Four feet connect a drone's cargo box to the carrier above it. Each stands on the box's roof and is screwed to an upright bar in front of it. Datum: the foot's seat on the box, and the bar's rear face.

- In the roof, a threaded M3 insert, 6 mm long, lies 12.5 mm behind the bar's face. The screw comes from above.
- The seat is a channel 12.5 mm wide, running away from the bar.
- The bar is 3 mm thick, with two M3×8 screws 10 and 16 mm above the seat.
- A rail clamp begins 22 mm above the seat. Over the foot's last 2 mm, the round end of the rail's hanger comes down to 20.2 mm at the foot's side, and to 21.7 mm at the screw's head. Foot and head must stay below both.
- Box and parcel weigh about 3 kg and see 3 g: 22 N a foot.
- The box comes off by the bar's screws alone.
- 80 a year.

Two screws from the front and one from above have to pass each other in a small block. The front threads are 7.5 mm deep, and their drill holes end just under 10 mm in. The vertical hole begins at 10.9 mm, so about 1 mm of metal separates them. A depth of 16 mm leaves nearly 2 mm behind that hole.

At 12 mm wide, the foot slides into the channel with 0.25 mm at each side, and can't turn on its single vertical screw.

It is 19.5 mm high. An M3×25 screw then reaches 5.5 mm into the insert, and its 1.65 mm head ends at 21.15 mm, below clamp and hanger. The block itself passes 0.7 mm under the hanger, so it can't grow taller.

The load is small: 22 N at 12.5 mm is 0.3 N m, or some 50 N on each front screw. 6061 holds these threads when the box is taken off often. Flat bar needs only sawing, drilling and tapping in a jig.

The model, in build123d:

```python
"""Box foot."""

from functools import cache
from build123d import *

M3_CLEAR = 3.2
PITCH = {2: 0.4, 2.5: 0.45, 3: 0.5, 4: 0.7, 5: 0.8}
TAP_RUN = 1.5  # drilled beyond a blind thread
M3_DEEP = 7.5
BAR_Y = 122.5
FOOT_Z = (318, 337.5)
FOOT_SCREWS_Z = (328, 334)
FOOT = (12, 16)
FOOT_BOLT_Y = 110
UP = (0, 0, 1)
RIGHT = (1, 0, 0)
BACK = (0, 1, 0)
FRONT = (0, -1, 0)
HANGING = (Align.CENTER, Align.CENTER, Align.MAX)
CUT = Mode.SUBTRACT


def on(point, way=UP):
    """A place whose z points along way."""
    return Location(Plane(point, x_dir=BACK if abs(way[0]) > 0.99 else Vector(RIGHT) - Vector(way) * way[0], z_dir=way))


def upright(points, y, way):
    return [on((x, y, z), way) for x, z in points]


def block(x, y, z, mode=Mode.ADD):
    with Locations((sum(x) / 2, sum(y) / 2, sum(z) / 2)):
        Box(abs(x[1] - x[0]), abs(y[1] - y[0]), abs(z[1] - z[0]), mode=mode)


def hole(d, depth, *spots):
    with Locations(*spots):
        Cylinder(d / 2, depth, align=HANGING, mode=CUT)


def drilled(d, depth, *spots):
    hole(d, depth, *spots)
    with Locations(*[s * Pos(0, 0, -depth) for s in spots]):
        Cone(0, d / 2, 0.3 * d, align=HANGING, mode=CUT)


def tapped(d, depth, *spots):
    hole(d, depth, *spots)
    drilled(d - PITCH[d], depth + TAP_RUN, *spots)


@cache
def make_box_foot():
    """Is screwed down on the box from above; the bar is screwed to its front, y = 0."""
    (width, depth), height = FOOT, FOOT_Z[1] - FOOT_Z[0]
    with BuildPart() as part:
        block((-width / 2, width / 2), (0, depth), (0, height))
        tapped(3, M3_DEEP, *upright([(0, z - FOOT_Z[0]) for z in FOOT_SCREWS_Z], 0, FRONT))
        hole(M3_CLEAR, height, on((0, BAR_Y - FOOT_BOLT_Y, height)))
    return part.part


result = make_box_foot()
```
